Driven axle that tilts an aircraft's camera cradle. z = 0 is the cradle's outer face, and z runs outward.
- Cradle: M3 screws from inside, one on the axis and others at (±5, ±9).
- Bearings with 5 mm bores at z = 9.2 to 13.2 and 30.8 to 34.8. The inner ring of the first, 6.6 mm across, locates the axle endwise.
- A fixed wall begins at z = 10. Its curved slot at 9.5 mm radius takes a 4 mm dowel, 12 mm long, pressed into the axle on +x as end stop.
- A belt wheel's hub is held by two M3 set screws at z = 42, from −x and +y. The wheel ends at z = 54.
- Torque at stall is 2.4 N m; the belt pulls with 77 N at z = 49.5.
- 30 a year.

The 5 mm bearings fix the shaft at 4.98 mm, so the material has to supply the strength. Stall torque gives 100 MPa in shear. The belt, 16.7 mm outside the second bearing, adds 77 x 16.7 / 12.1 = 106 MPa in bending. Together that is about 200 MPa, and somewhat more at the flats, well under 7075's yield of some 500.

Flange and shaft are turned in one piece. The flange is 27 mm across, to hold the cradle's screws and the dowel, and 5 mm thick, which gives them grip and stays 5 mm clear of the wall. The dowel's hole is 3.98 mm for a press fit.

A 6.5 mm shoulder runs to z = 9.2 and touches only the bearing's inner ring.

Two flats, 0.5 mm deep and 6 mm long, are milled under the set screws. They carry the torque positively, and burrs from the screws stay below the diameter that must slide out through the bearings.

CAD program (build123d, mm):

```python
"""Tilt axle."""

from build123d import *

PLATE = 2
WEB_IN = 92
TILT_BEARING = (5, 10, 4, 11.6, 0.8)
STOP_SEAT = 3.98
STOP_R = 9.5
FLANGE_T = 1
CORE_W = 7
WHEEL_FROM = 127
WHEEL_W = CORE_W + 2 * FLANGE_T
HUB_T = 6
HUB_BOSS_D = 6.5
SET_SCREW_ANGLES = (180, 90)
CRADLE_Y = 80
CHEEK_ROWS = (5, (9, 15, 21))
AXLE_D, AXLE_FLANGE_D, AXLE_FLANGE_T, AXLE_PLAY, AXLE_FLAT, AXLE_TAP = 5, 27, 5, 0.02, 0.5, 6
AXLE_FROM = CRADLE_Y + PLATE
AXLE_SHOULDER = WEB_IN - TILT_BEARING[4] - AXLE_FROM
AXLE_HOLES = [(CHEEK_ROWS[0] * a, CHEEK_ROWS[1][0] * b) for a in (1, -1) for b in (1, -1)]
UP = (Align.CENTER, Align.CENTER, Align.MIN)


def section(points):
    """Half the section of a round piece: (radius, z)."""
    with BuildSketch(Plane.XZ) as s:
        Polygon(*points, align=None)
    return s.sketch


AXLE_L = WHEEL_FROM + WHEEL_W - AXLE_FROM
AXLE_FLAT_FROM = WHEEL_FROM - HUB_T - AXLE_FROM


def flanged_axle(length):
    r, flange, shoulder = (AXLE_D - AXLE_PLAY) / 2, AXLE_FLANGE_D / 2, HUB_BOSS_D / 2
    with BuildPart() as p:
        revolve(section([(0, 0), (flange - 0.3, 0), (flange, 0.3), (flange, AXLE_FLANGE_T - 0.3), (flange - 0.3, AXLE_FLANGE_T), (shoulder, AXLE_FLANGE_T),
                         (shoulder, AXLE_SHOULDER), (r, AXLE_SHOULDER), (r, length - 0.4), (r - 0.4, length), (0, length)]), Axis.Z)
        with Locations(*AXLE_HOLES):
            Cylinder(3 / 2, AXLE_FLANGE_T, align=UP, mode=Mode.SUBTRACT)  # M3
        Cylinder(3 / 2, AXLE_TAP, align=UP, mode=Mode.SUBTRACT)  # M3
    return p.part


with BuildPart() as p:
    add(flanged_axle(AXLE_L))
    with Locations(*[Rot(0, 0, a) * Pos(AXLE_D / 2 - AXLE_FLAT, 0, AXLE_FLAT_FROM) for a in SET_SCREW_ANGLES]):
        Box(AXLE_D, AXLE_D, HUB_T, align=(Align.MIN, Align.CENTER, Align.MIN), mode=Mode.SUBTRACT)
    with Locations((STOP_R, 0, AXLE_FLANGE_T)):
        Hole(STOP_SEAT / 2, AXLE_FLANGE_T)

result = p.part
```
